Each side of a prosthetic hand's wrist turns on a printed pin, and the pin's outer end needs something to keep it in. There are two per hand, so 40 a year.

Datum is the outer face of the palm's ear, a round plate 25.6 mm across. The pin's 9.6 mm shank ends flush with that face. From there a split neck of 8.2 mm carries on, with two sprung barbs. Their catching faces are 5.2 mm out, they measure 9.6 mm across, and the pin's tapered nose ends 7.3 mm out.

The ear must turn freely. A sideways knock on a finger can push it outward with 22 N. The part sits where sleeves and skin brush past. Volunteers fit it by hand, and must be able to release the pin with small pliers.

Sleeves brush past this part, so it's a smooth button: a disc of the ear's own 25.6 mm diameter, 7.4 mm thick, with its outer edge rounded at 4.6 mm.

The pin's neck passes through an 8.4 mm hole, and the barbs spring out behind a floor 4.8 mm thick. From ear to barb there are 5.2 mm, so 0.4 mm of end play remains and the ear turns freely. A 22 N knock only presses that floor against the barbs.

Outside the floor the hole widens to 13.6 mm. That leaves 2 mm all round the barbs for the tips of a pair of pliers, and sinks the pin's nose below the surface. A 0.4 mm chamfer on the inner side leads the barbs in.

It is printed solid in PLA on its inner face. The recess opens upward, so no support is needed.

The model, in FreeCAD:

```python
"""Wrist cap."""

import FreeCAD as App
import Part
from FreeCAD import Vector

PIVOT_PLAY = 0.4
LEAD_IN = 0.4
DIGIT_BORE, WRIST_BORE = 8, 10
PRONGS = {DIGIT_BORE: (1.2, 9.8, 0.5), WRIST_BORE: (1.8, 12.4, 0.6)}  # thickness, length and barb, for 1.2% of strain as they snap
EAR_R = 12.8
CAP_T, CAP_EDGE, CAP_FLOOR, CAP_MOUTH = 7.4, 4.6, 4.8, 13.6

cap = Part.makeCylinder(EAR_R, CAP_T)
cap = cap.makeFillet(CAP_EDGE, [e for e in cap.Edges if abs(e.CenterOfMass.z - CAP_T) < 1e-4])

bore = Part.makeCylinder((WRIST_BORE - PIVOT_PLAY) / 2 - PRONGS[WRIST_BORE][2], CAP_T + 2, Vector(0, 0, -1))
mouth = Part.makeCylinder(CAP_MOUTH / 2, CAP_T - CAP_FLOOR + 1, Vector(0, 0, CAP_FLOOR))
cap = cap.cut(bore).cut(mouth)
cap = cap.makeChamfer(LEAD_IN, [e for e in cap.Edges if abs(e.CenterOfMass.z) < 1e-4])

result = cap
Part.show(result)
```
